In a clamp cylinder made 3,000 times a year, this part joins the piston to the fork that drives the arm, running in bushes of 20.04 mm bore through seals and a steel lock ring that bites it with about 13 kN on each side. From the fork's rear face, the fork offers an M16 × 1.5 thread with 24 mm of usable depth and a 3 mm cross pin 17.5 mm ahead; the piston stack, of 14 mm bore and 17 mm clamped length, starts 270.5 mm behind, and its M12 × 1.25 nut is 11.5 mm long and tightened to 25 N·m. It pushes 3,117 N and pulls 2,803 N; the arm's pin, 42 mm ahead, adds 461 N sideways at full reach, 221 mm ahead of the front bush, and 1,261 N with the rod in; weld spatter lands on it, and it enters piston end first.

The surface must slide in seals, shed spatter and survive the lock's bite, so I use 20 mm h6 cylinder bar, bought hardened, ground and chromed. Only its ends and flats are cut. Bending at full reach is 461 N × 221 mm = 102 N·m, or 130 MPa at 20 mm. With the rod in, 1,261 N × 42 mm puts up to 205 MPa in the 13.8 mm relief at the fork.

In front, an M16 × 1.5 end 24 mm long pulls the fork against a shoulder. Two flats 17 mm apart reach 8 mm behind it for a spanner. The cross hole is drilled last, through the tightened fork.

At the tail, a 13.96 mm seat centres the piston stack, followed by the M12 × 1.25 thread. The nut's preload, about 10 kN, puts some 127 MPa in the 10.2 mm thread relief and stays well above the 2.8 kN pull. A 15 degree cone at the rear shoulder opens the seals gently.

The model, in CadQuery:

```python
"""Piston rod: x runs from its front tip toward the piston, and the fork's rear face is at x = 24."""

import cadquery as cq

STROKE = 150
ROD_D = 20
SEAM_X = 146  # from the fork's tip to the joint of lock housing and rod cover
COVER_L = 20
SPIGOT_L = 11.5
HOLDER_T = 2.3
MAGNET_T = 5
HOLDER_L = HOLDER_T + MAGNET_T + 0.2  # the nut clamps the hub; the magnet is bonded on it
PISTON_L = 13
PISTON_BORE = 14
STACK_L = HOLDER_L + PISTON_L
CUSHION_SUNK = 3.5
NUT_D = 12
NUT_L = 11.5
BARREL_X = SEAM_X + COVER_L
FORK_L = 57
ROD_TIP_X = 33
ROD_END_D = 16
ROD_SHOULDER = FORK_L - ROD_TIP_X
PISTON_X = BARREL_X + SPIGOT_L + STROKE
ROD_STEP = PISTON_X - ROD_TIP_X
ROD_SEAT_L, ROD_RELIEF = 15.5, 3.15
ROD_LEAD_D, ROD_LEAD_L = 18.4, 3  # the rod goes through its seals tail first, by this 15 degree cone
ROD_L = ROD_STEP + STACK_L - CUSHION_SUNK + NUT_L
ROD_FLATS, ROD_FLAT_L, ROD_FLAT_TURN = 17, 8, 60
SPRING_PIN_X = 39.5
SPRING_PIN_D = 3


def section(points):
    """The half section of a round piece, from points (along the axis, diameter)."""
    return cq.Workplane("XY").polyline([(a, d / 2) for a, d in points]).close()


def band(start, width, inner, outer):
    return [(start, inner), (start, outer), (start + width, outer), (start + width, inner)]


ROD_SEAT_D = PISTON_BORE - 0.04
ROD_FRONT = [(0, ROD_END_D - 2.4), (1.2, ROD_END_D), (ROD_SHOULDER, ROD_END_D), (ROD_SHOULDER, ROD_D - 0.8), (ROD_SHOULDER + 1, ROD_D)]
ROD_TAIL = [(ROD_L, NUT_D - 2), (ROD_L - 1, NUT_D), (ROD_STEP + ROD_SEAT_L, NUT_D), (ROD_STEP + ROD_SEAT_L, ROD_SEAT_D - 1), (ROD_STEP + ROD_SEAT_L - 1, ROD_SEAT_D),
            (ROD_STEP, ROD_SEAT_D), (ROD_STEP, ROD_LEAD_D), (ROD_STEP - ROD_LEAD_L, ROD_D)]
ROD_RELIEFS = [(ROD_SHOULDER - ROD_RELIEF, ROD_RELIEF, 13.8), (ROD_STEP + ROD_SEAT_L, ROD_RELIEF, 10.2)]

rod = section([(0, 0), *ROD_FRONT, *ROD_TAIL[::-1], (ROD_L, 0)]).revolve(360, (0, 0, 0), (1, 0, 0))
for start, width, root in ROD_RELIEFS:
    rod = rod.cut(section(band(start, width, root, ROD_D)).revolve(360, (0, 0, 0), (1, 0, 0)))

flat = (
    cq.Workplane("XY", origin=(ROD_SHOULDER, 0, ROD_FLATS / 2))
    .rect(2 * ROD_FLAT_L, ROD_D)
    .extrude(ROD_D)
)
rod = rod.cut(flat).cut(flat.mirror("XY"))

spring_pin_hole = (
    cq.Workplane("XY", origin=(SPRING_PIN_X - ROD_TIP_X, 0, 0))
    .circle(SPRING_PIN_D / 2)
    .extrude(ROD_END_D / 2 + 1, both=True)
    .rotate((0, 0, 0), (1, 0, 0), ROD_FLAT_TURN + 90)
)
result = rod.cut(spring_pin_hole)
```
